Design the end piece that joins a drone's motor to its arm.
- Datum: the motor's axis at the arm's mid-height, x outboard, mm.
- Arm: 30 square aluminium tube, 4 corner radius, arriving from inboard and ending at x -37.
- Motor: 40 diameter base seated at z 19, with four M4 threads on a 30 circle, on the diagonals.
- Three 2.6 thick motor leads come out of the tube and must rise to the winding at x -27, behind the base.
- A plastic housing covers the underside, held by M3 screws at (22.5, 0) and (-28, 10.5).
- Loads: 46 N of thrust upward on the axis and 1.2 N m of torque. In hover the rotor shakes the arm at 82 to 90 Hz, so stiffness counts more than strength.
- 480 a year, outdoors, replaceable only with the arm.

Thrust makes little stress here: beside the lead hole and a housing screw, 46 N x 28 mm over a bare 3 mm plate, 22 mm wide net, gives 39 MPa. Bending stiffness is the real task.

I mill the mount from 6061-T6 in four set-ups: from above, from below, into the socket, and across it for the pegs. A 24 mm deep socket with 0.1 mm of glue a side takes the tube, and M3 pegs above and below the middle back up the bond. From there a 3 mm plate runs out under the motor. Two ribs, 1.6 mm thick and 9 deep, hang from its edges and make the 34 mm wide section about fourteen times as stiff as the bare plate. They cost few grams and leave the underside open for screws.

A round pad, 40 mm across like the motor's base, lifts the seat to z 19. Leads leave the tube through a 24 mm bore in the socket's end wall and rise through a 9 mm hole at x -27, which takes a rubber grommet.

CAD program (OpenSCAD, mm):

```openscad
// Motor mount.

$fn = 96;

M4_CLEAR = 4.5;
ARM_ANGLES = [45, 135, 225, 315];
TUBE = 30;
TUBE_CORNER = 4;
BOLT_Z = 8;  // each socket is bonded to its tube, and pegged above and below the middle
BLOCK = 34;
SOCKET_PLAY = 0.2;  // the play is the glue's gap
LEAD_IN = 0.5;
MOUNT_BACK = -61;
MOUNT_NOSE = 27;
MOUNT_SOCKET = 24;
MOUNT_WALL = 3;
MOUNT_BOLT_X = -49.5;
MOUNT_PLATE = 3;
MOUNT_BOSS_D = 43;
MOUNT_BLEND = 6.5;
NOSE_W = 30;
NOSE_CORNER = 3;
PAD_D = 40;
PAD_TOP = 19;
SKIRT_T = 1.6;  // two ribs under the plate's edges
SKIRT_H = 9;
SKIRT_END = 8;
MOTOR_PCD = 30;
SHAFT_HOLE = 22;
MOUNT_BORE = 24;
PHASE_HOLE = 9;
PHASE_HOLE_X = -27;
HOUSING_SCREWS = [[22.5, 0], [-28, 10.5]];
HALF = BLOCK / 2;
SOCKET = TUBE + SOCKET_PLAY;
MOUNT_STEP = MOUNT_BACK + MOUNT_SOCKET + MOUNT_WALL;
SIDES = [-1, 1];
eps = 0.01;

function polar(radius, degrees) = radius * [cos(degrees), sin(degrees)];

MOTOR_SCREWS = [for (a = ARM_ANGLES) polar(MOTOR_PCD / 2, a)];


module rounded_square(size, r) {
    offset(r = r)
        square([size[0] - 2 * r, size[1] - 2 * r], center = true);
}

// The room for a 30 mm square tube, with its lead-in.
module socket_room(mouth, depth) {
    corner = TUBE_CORNER + SOCKET_PLAY / 2;
    wide = SOCKET + 2 * LEAD_IN;
    translate([mouth, 0, 0]) rotate([90, 0, 90]) {
        linear_extrude(depth)
            rounded_square([SOCKET, SOCKET], corner);
        hull() {
            translate([0, 0, -eps])
                linear_extrude(eps)
                    rounded_square([wide, wide], corner + LEAD_IN);
            translate([0, 0, LEAD_IN])
                linear_extrude(eps)
                    rounded_square([SOCKET, SOCKET], corner);
        }
    }
}

module bolt_holes(x, d) {
    for (s = SIDES)
        translate([x, 0, s * BOLT_Z])
            rotate([90, 0, 0])
                cylinder(d = d, h = 2 * BLOCK, center = true);
}

module mount_plan(back) {
    offset(r = -MOUNT_BLEND) offset(delta = MOUNT_BLEND) {
        translate([back, -HALF])
            square([-back, BLOCK]);
        translate([MOUNT_NOSE / 2, 0])
            rounded_square([MOUNT_NOSE, NOSE_W], NOSE_CORNER);
        circle(d = MOUNT_BOSS_D);
    }
}

// The ribs run into the socket's end wall.
module skirt_plan() {
    root = MOUNT_WALL / 2;
    difference() {
        translate([MOUNT_STEP - root, -HALF])
            square([SKIRT_END - MOUNT_STEP + root, BLOCK]);
        translate([MOUNT_STEP - MOUNT_BACK, 0])
            rounded_square([-2 * MOUNT_BACK, BLOCK - 2 * SKIRT_T], MOUNT_BLEND);
    }
}

module plate_holes() {
    circle(d = SHAFT_HOLE);
    translate([PHASE_HOLE_X, 0])
        circle(d = PHASE_HOLE);
    for (p = MOTOR_SCREWS)  // motor base: four M4 on a 30 mm circle
        translate(p) circle(d = M4_CLEAR);
    for (p = HOUSING_SCREWS)
        translate(p) circle(r = 1.5);
}

module mount() {
    difference() {
        union() {
            translate([0, 0, HALF - MOUNT_PLATE])
                linear_extrude(MOUNT_PLATE)
                    mount_plan(MOUNT_BACK);
            translate([0, 0, HALF - MOUNT_PLATE - SKIRT_H])
                linear_extrude(SKIRT_H + eps)
                    skirt_plan();
            translate([MOUNT_BACK, -HALF, -HALF])
                cube([MOUNT_STEP - MOUNT_BACK, BLOCK, BLOCK]);
            translate([0, 0, HALF - MOUNT_PLATE / 2])
                cylinder(d = PAD_D, h = PAD_TOP - HALF + MOUNT_PLATE / 2);
        }
        socket_room(MOUNT_BACK, MOUNT_SOCKET);
        translate([MOUNT_STEP, 0, 0])
            rotate([0, 90, 0])
                cylinder(d = MOUNT_BORE, h = 2 * MOUNT_WALL + 1, center = true);
        bolt_holes(MOUNT_BOLT_X, d = 3);
        translate([0, 0, HALF - MOUNT_PLATE - eps])
            linear_extrude(PAD_TOP - HALF + MOUNT_PLATE + 2 * eps)
                plate_holes();
    }
}

mount();
```
